Where the power cable enters our servo motor, a plastic outlet box is screwed to the flat top of the aluminium housing. Seal that joint to IP65, and protect the leads that pass through it.

Origin at the middle of the outlet's foot, 30 x 30 mm. Stops of Ø5 round the two screws, at (±10, 1), hold the foot 0.8 mm off the housing. The screws' heads lie outside the box and their threaded holes go right through the housing's wall; thread locker seals the threads.

Three insulated leads, Ø1.6 each, carry motor voltage through a slot in the housing, 10 x 5 mm, centred at (-3, 8.5). The wall there is 2.5 to 3.4 thick and its edges are sharp.

An earth lug must touch bare housing at (9.3, 9): a Ø6 ring, with a barrel 3.2 wide that reaches 9.5 mm from the ring's centre, at 217° from the x axis.

Expect oil mist, heat and vibration. 20,000 pieces a year.

Oil and heat point to nitrile rubber, and a collar on the underside means moulding rather than cutting from sheet.

The sheet is 1 mm thick. The stops close the joint to 0.8, so the rubber is squeezed by 20% however hard the screws are tightened. Holes of Ø5.4 let the stops reach the metal.

At the slot the gasket turns down into a collar 4 mm deep with walls of about 1 mm. It covers the sharp edges all round, and at the thick end of the wall it reaches 0.6 past the inner edge. A collar 3 mm deep would stop 0.4 short there; nothing would keep a lead from lying on the bare edge, and vibration could chafe it through. The nearest part below in the motor is 4.5 mm under the housing's top, so the collar clears it by 0.5. It leaves an opening of about 8 x 3, enough for three leads side by side. It also keeps the gasket in place while the outlet is laid on. Its slight taper helps it into the slot and out of the mould.

A window follows the lug's ring and barrel with 0.2 mm of room at each side, so the lug lies on bare metal. It stays inside the foot's edge, where an unbroken band of rubber does the sealing. Water that comes down a screw is kept out of the box by the rubber squeezed round the stop, and out of the motor by the thread locker.

CAD program (CadQuery, mm):

```python
"""Outlet gasket. Its collar lines the housing's slot, where the leads pass; a window lets the earth lug lie on bare metal."""

import cadquery as cq

LEAD_SLOT, LEAD_SLOT_AT, LEAD_COLLAR = (10, 5), (-3, 8.5), 4  # this place and EARTH_AT: to the right of and behind the outlet's middle
EARTH_AT = (9.3, 9)
EARTH_TURN = 217
LUG = (6, 0.8, 5, 9.5, 3.2)
GASKET_T = 1
LAND_D = 5
OUTLET = (30, 30, 14)
OUTLET_SCREWS = [(-10, 1), (10, 1)]
DRAFT = 1

window = (
    cq.Workplane("XY", origin=(*EARTH_AT, 0))
    .transformed(rotate=(0, 0, EARTH_TURN))
    .circle(LUG[0] / 2 + 0.2)
    .extrude(GASKET_T)
    .moveTo((LUG[3] + 0.5) / 2, 0)
    .rect(LUG[3] + 0.5, LUG[4] + 0.4)
    .extrude(GASKET_T)
)
collar = (
    cq.Workplane("XY", origin=(*LEAD_SLOT_AT, 0))
    .slot2D(*LEAD_SLOT)
    .extrude(-LEAD_COLLAR, taper=DRAFT)
)
opening = (
    cq.Workplane("XY", origin=(*LEAD_SLOT_AT, GASKET_T))
    .slot2D(LEAD_SLOT[0] - 2 * GASKET_T, LEAD_SLOT[1] - 2 * GASKET_T)
    .extrude(-LEAD_COLLAR - GASKET_T, taper=DRAFT)
)

gasket = (
    cq.Workplane("XY")
    .rect(*OUTLET[:2])
    .extrude(GASKET_T)
    .edges("|Z")
    .fillet(1.5)
    .cut(
        cq.Workplane("XY")
        .pushPoints(OUTLET_SCREWS)
        .circle(LAND_D / 2 + 0.2)
        .extrude(GASKET_T)
    )
    .cut(window)
    .union(collar)
    .cut(opening)
)

result = gasket
```
